A rotating camera head hangs on a hollow stainless spindle in one crossed roller bearing. Something must clamp the bearing's inner ring against the spindle's shoulder.

All distances run rearward from the inner ring's back face.

- Spindle: M20 x 1 thread from 1.4 to 6.5 mm, then 18 mm diameter.
- Inner ring: 20 mm bore, about 25 mm outside. The outer ring begins at 25.7 mm, stands still and must not be touched.
- The housing's bore round it is 30 mm for the first 1 mm, then 26.6 mm.
- A gear is fitted later, from 9 mm on.
- Tools reach it only from behind, along the spindle.
- Gas in the head pushes the spindle forward with about 40 N; knocks come on top.
- Dry nitrogen inside. 200 a year.

The bore leaves 26.6 mm, so the nut is 26 mm across and there is no room for a hexagon and a socket round it. Four notches in the rear face, half-round, 3.4 mm wide and 3 mm deep, take a tube key that slides over the spindle.

At 26 mm the nut would rub on the bearing's outer ring. I therefore let only a 24 mm land touch, raised by 0.6 mm, which bears on the inner ring alone.

With 6 mm of height the nut engages about 4.6 mm of the spindle's thread and stays 3 mm clear of the gear. The gas load of 40 N is slight, so strength doesn't choose the material. Galling does: stainless on stainless tends to seize in a fine thread, and brass doesn't. C360 also turns and threads quickly from bar.

Nothing in the nut's shape keeps it from working loose under knocks and a head that turns both ways. It therefore goes on with medium thread-lock, on threads free of oil. A small drop goes into the nut's own thread and none on the spindle's: as the nut is screwed on, the spindle pushes any surplus rearward, away from the bearing. The tube key can still undo it.

The model, in FreeCAD:

```python
"""Spindle nut. Clamps the roll bearing's inner ring; a tube key takes its four notches.

It goes on with medium thread-lock, put sparingly into its own thread.
"""

import FreeCAD as App
import Part
from FreeCAD import Vector

ROLL_BEARING = (20, 36, 8)
ROLL_SEAL = (24, 32, 5)
SPINDLE_NUT = (26, 6)
Z = Vector(0, 0, 1)


def section(*points):
    """Half section of a round piece through (diameter, z) points; a third number chamfers that corner."""
    corners, outline = [Vector(p[0] / 2, 0, p[1]) for p in points], []
    for k, p in enumerate(points):
        here, neighbours = corners[k], (corners[k - 1], corners[(k + 1) % len(points)])
        outline += [here + (n - here).normalize() * p[2] for n in neighbours] if len(p) > 2 else [here]
    return Part.Face(Part.makePolygon(outline + outline[:1]))


outside, height = SPINDLE_NUT
nut = section((ROLL_BEARING[0], 0), (ROLL_SEAL[0], 0), (ROLL_SEAL[0], 0.6), (outside, 0.6), (outside, height, 0.4), (ROLL_BEARING[0], height)).revolve(Vector(0, 0, 0), Z, 360)

notch = Part.makeCylinder(3.4 / 2, height / 2, Vector(outside / 2, 0, height / 2))
nut = nut.cut([notch.rotated(Vector(0, 0, 0), Z, angle) for angle in (45, 135, 225, 315)])

result = nut
Part.show(result)
```
